Five of these go into each miniature bookcase, 25,000 a year. The shelf carries books up to 20 mm deep, a row weighing 30 g, but the real test is a finger: 5 N in the middle, with no more than 0.3 mm of sag.

Two side panels stand with their inner faces 75 mm apart. Each has a groove 3.2 mm high and 1 mm deep, closed at the front with 1.1 mm corner radii and open at the rear. Take that closed front end as datum. The shelf is slid in from behind. Afterwards two rear posts are fitted, with front faces at 22.7 mm and inner faces 75 mm apart, and then a back panel with its inner face at 26.2 mm, to which the shelf is glued. The posts must not disturb the shelf's position. The front edge is visible and painted white; the room is heated.

The finger press sets the thickness. In MDF of 3 GPa, a shelf 3 mm thick and 26 mm deep sags 5 × 75.8³ / (48 × 3,000 × 58.5) = 0.26 mm, without counting the back's help. It also fits the 3.2 mm groove with room for glue.

The length is 76.6 mm, 0.4 mm less than the distance between the groove floors, so the shelf slides in without forcing the sides apart. The front edge is rounded 1 mm above and below. This leads it into the grooves and matches their closed ends.

Notches in the rear corners narrow the last 3.5 mm to 74.6 mm, which clears each post by 0.2 mm when the shelf is centred. Their 3.5 mm radius ends run forward into the grooves, out of the posts' way, so a round cutter can make them.

Shelves are crosscut from a long strip with rounded edges. One routing pass then squares the rear and cuts both notches.

The model, in CadQuery:

```python
"""Shelf. Origin in the middle of the front edge, which is rounded above and below.

With the shelf against the back panel, this edge lies 0.2 mm behind the closed ends of the grooves.
"""

import cadquery as cq

WIDTH = 85        # over the posts
DEPTH = 34        # over the posts
POST = 5          # square strip
BOARD = 3         # sheet of the shelves and side panels
SETBACK = 6.5     # from the face of the bookcase's front posts to the nose of a shelf
NOSE_R = 1        # routed edges
HOUSING = 1       # depth of the housings, grooves and rebates
SAW_PLAY = 0.4    # off a sawn size that lies between two fixed faces
BACK = 1.5        # lies flush in rebates of the rear posts
NOTCH_R = 3.5     # end of the notch in each rear corner of a shelf, inside the groove
INSIDE_W = WIDTH - 2 * POST
BOARD_L = INSIDE_W + 2 * HOUSING  # between the floors of the two side panels' grooves
BOARD_D = DEPTH - BACK
SHELF_L = BOARD_L - SAW_PLAY
SHELF_D = BOARD_D - SETBACK
TAIL_W = INSIDE_W - SAW_PLAY  # the part of a shelf that lies between the rear posts
TAIL_D = POST - BACK

# Notches clear the rear posts, so that only the side panels' grooves place a shelf
notches = (
    cq.Workplane("XY")
    .center(0, SHELF_D)
    .rarray(TAIL_W + 2 * NOTCH_R, 1, 2, 1)
    .slot2D(2 * TAIL_D + 2 * NOTCH_R, 2 * NOTCH_R, 90)
    .extrude(BOARD, both=True)
)

shelf = (
    cq.Workplane("XY")
    .box(SHELF_L, SHELF_D, BOARD, centered=(True, False, True))
    .cut(notches)
    .edges("|X and <Y")
    .fillet(NOSE_R)
)

result = shelf
```
